A pool cleaner's hose has to turn freely in an outlet that is welded from two halves, so its 47.4 mm bore has a seam down each of two sides, with a groove that keeps the weld's bead out of the bore; this part gives the turning piece a smooth seat inside it, always wet with chlorinated water. From the outlet's rim, which is 52.4 mm outside, the turning piece has a journal that reaches 16.1 mm down and tapers from 44 mm to 43.6 mm at its foot, a 50.4 mm flange whose underside is 1.7 mm up, and a thrust washer 43 mm across and 1 mm thick under its end, pressed down with 28 N by the suction. Water and debris pass through a 33 mm bore, and 40,000 a year are needed.

A seam under a turning journal would scrape it, so the bearing is a seamless cup in its own right. I mould it in HDPE, which is slippery when wet and unharmed by pool water.

It hangs by a 1.2 mm flange on the outlet's rim, as wide as the journal's flange at 50.4 mm, and leaves that flange 0.5 mm clear above. The cup is 47.2 mm outside at the rim and slightly less at the floor, so it drops into the 47.4 mm bore. Its wall is 1.4 mm, which leaves 44.4 mm inside at the rim and 44 mm at the floor. The journal tapers with it, so there is 0.2 mm of play round it all the way down.

The floor's upper face is 17.1 mm below the rim, just under the washer. It is a flat ring, 1.4 mm thick, with a 33 mm hole in line with the washer's. The 28 N of thrust goes through this ring and the wall up to the flange. Parting at the flange keeps the mould line off the running face.

The model, in CadQuery:

```python
"""Swivel bearing. A seamless cup that hangs in the welded outlet: the journal runs in it, and the thrust washer lies on its floor.
z runs up the outlet, whose rim is at z = 127.5."""

import cadquery as cq

HEAD_WALL = 2.5
OUTLET_D, OUTLET_Z = 52.4, (98, 127.5)
BEARING_FLOOR = 109
BEARING_WALL = 1.4
BEARING_FLANGE_T = 1.2
THROAT_D = 33
SWIVEL_FLANGE_D = 50.4

top, r = OUTLET_Z[1], OUTLET_D / 2 - HEAD_WALL - 0.1
floor, flange, bore = BEARING_FLOOR + BEARING_WALL, top + BEARING_FLANGE_T, r - BEARING_WALL
bearing = (
    cq.Workplane("XZ")
    .polyline([(THROAT_D / 2, BEARING_FLOOR), (r - 0.8, BEARING_FLOOR), (r - 0.2, BEARING_FLOOR + 0.6), (r, top), (SWIVEL_FLANGE_D / 2, top),
               (SWIVEL_FLANGE_D / 2, flange), (bore + 0.4, flange), (bore, flange - 0.5), (bore - 0.2, floor), (THROAT_D / 2, floor)])
    .close()
    .revolve(360, (0, 0, 0), (0, 1, 0))
)

result = bearing
```
